A pocket ruler doubles as a compass: a finger presses a knob and a needle pricks the paper. This part guides both and fixes them to the plastic body. Heights are from the body's underside, at rest.

- Body: a boss tapped M6 x 0.75 right through, its top face at 7 mm. Nothing may stand below 0, and no tool marks may show from above.
- Needle: 1.2 mm shank, 1.25 mm at its upper end, inserted from below. Its collar, 2.2 mm across and 0.8 mm high, must stop with its top at 3.8 mm.
- Spring: 2.8 mm outside, standing from 4.8 to 9.8 mm.
- Knob: a 2.95 mm stem from 9.8 mm up, and a 4 mm head with its underside at 13.5 mm. It must stop after 2 mm of travel.
- Loads on the knob: 50 N down; 30 N sideways at 15 mm.
- Quantity: 50,000 a year.

Turned C360 brass slides well against the knob and needle, and one chucking keeps both guide bores in line.

From the top, a 3 mm bore takes stem and spring down to 4.8 mm. A 1 mm web with a 1.3 mm hole guides the needle and still passes its 1.25 mm end. Below it, a 2.5 mm pocket houses the needle's collar, which stops against the web.

The neck ends at 11.5 mm, so the knob's head lands on it after 2 mm. Its wall is 0.8 mm. An 8 mm collar seats on the boss and spreads the 50 N push over the plastic.

The thread stops at 5.5 mm in a 4.9 mm relief, so the collar can seat fully. Even without help from the collar, the 30 N knock gives 285 N·mm / 9.9 mm³ = 29 MPa there. The foot ends at 0.3 mm and has a 1.2 mm screwdriver slot, out of sight.

The part in CadQuery (millimetres):

```python
"""Bush."""

import cadquery as cq

BOSS_H = 7
COLLAR_D, COLLAR_H, COLLAR_R = 8, 2.5, 0.5
CONE_D, CONE_H, NECK_D = 6, 0.7, 4.6
KNOB_H = 3
KNOB_TOP = 16.5
STROKE = 2
THREAD_D = 6
THREAD_CHAMFER = 0.5
SLOT_W, SLOT_DEPTH = 1.2, 1.2  # for a screwdriver, in the foot of the bush
RELIEF_D, RELIEF_W = 4.9, 1.5
BUSH_FOOT = 0.3  # the bush ends inside the underside
BUSH_BORE, GUIDE_D, POCKET_D = 3, 1.3, 2.5
WEB_Z, WEB_T = 3.8, 1
BREAK = 0.15  # broken edges
COLLAR_TOP = BOSS_H + COLLAR_H
NECK_TOP = KNOB_TOP - KNOB_H - STROKE
SPRING_Z = WEB_Z + WEB_T

bush = (
    cq.Workplane("XZ")
    .moveTo(0, BUSH_FOOT)
    .lineTo(THREAD_D / 2 - THREAD_CHAMFER, BUSH_FOOT)
    .lineTo(THREAD_D / 2, BUSH_FOOT + THREAD_CHAMFER)
    .lineTo(THREAD_D / 2, BOSS_H - RELIEF_W)
    .lineTo(RELIEF_D / 2, BOSS_H - RELIEF_W)
    .lineTo(RELIEF_D / 2, BOSS_H)
    .lineTo(COLLAR_D / 2 - BREAK, BOSS_H)
    .lineTo(COLLAR_D / 2, BOSS_H + BREAK)
    .lineTo(COLLAR_D / 2, COLLAR_TOP - COLLAR_R)
    .tangentArcPoint((COLLAR_D / 2 - COLLAR_R, COLLAR_TOP), relative=False)
    .lineTo(CONE_D / 2, COLLAR_TOP)
    .lineTo(NECK_D / 2, COLLAR_TOP + CONE_H)
    .lineTo(NECK_D / 2, NECK_TOP - BREAK)
    .lineTo(NECK_D / 2 - BREAK, NECK_TOP)
    .lineTo(0, NECK_TOP)
    .close()
    .revolve(360, (0, 0), (0, 1))
)

# bore for knob and spring, guide for the needle, pocket for its collar
bush = bush.faces(">Z").workplane(origin=(0, 0, NECK_TOP)).cboreHole(GUIDE_D, BUSH_BORE, NECK_TOP - SPRING_Z)
bush = bush.cut(cq.Workplane("XY").circle(POCKET_D / 2).extrude(WEB_Z))
bush = bush.cut(cq.Workplane("XY").box(COLLAR_D, SLOT_W, BUSH_FOOT + SLOT_DEPTH, centered=(True, True, False)))

result = bush
```
